Two angular contact bearings, 8 x 22 x 7, locate a ball screw in an aluminium cap. Your part clamps their outer rings against the seat.

Take the outer bearing's face as zero, outward positive. The cap has an M24 x 1 thread from 1 to 8.2, where its collar ends; nothing may stand out beyond that. The outer ring's face runs from 18.2 to 22 in diameter. Inside it the inner ring turns at up to 1,500 rpm with a lock nut 12 across flats and 8 long, which is tightened after your part is in, by a socket through its middle.

Thrust outward is 190 N from the motor; allow 500 N for a run onto the end stop. The face must press evenly, or the bearings tilt. 4,000 a year.

An even clamp needs a face square to the thread, so both are turned in one chucking, from free-cutting steel bar. The ring is 6 long, engages the M24 x 1 thread over about four turns, and stays 2.2 inside the collar's end.

Its bore is 18.6. That keeps the pressing face on the outer ring alone, from 18.6 to 22, and clears the corners of the turning nut by 2.4, which leaves the socket its way in. The contact area is about 108 mm², so 500 N is under 5 MPa.

A slot 3 wide and 1.5 deep crosses the outer face for a pin key, since there is no room for a hexagon. Both ends of the thread have 0.7 chamfers. Blackening is enough protection inside the housing and adds almost nothing to the thread.

The part in CadQuery (millimetres):

```python
"""Retaining ring."""

import cadquery as cq

RING_THREAD = 24
RING_BORE = 18.6
RING_L = 6
RING_SLOT = (3, 1.5)

a, b, c = RING_BORE / 2, RING_THREAD / 2, 0.7
ring = (
    cq.Workplane("XZ")
    .polyline([(a, 0), (b - c, 0), (b, c), (b, RING_L - c), (b - c, RING_L), (a, RING_L)])
    .close()
    .revolve(360, (0, 0), (0, 1))
)
slot = (
    cq.Workplane("XY", origin=(0, 0, RING_L))
    .rect(2 * RING_THREAD, RING_SLOT[0])
    .extrude(-RING_SLOT[1])
)

result = ring.cut(slot)
```
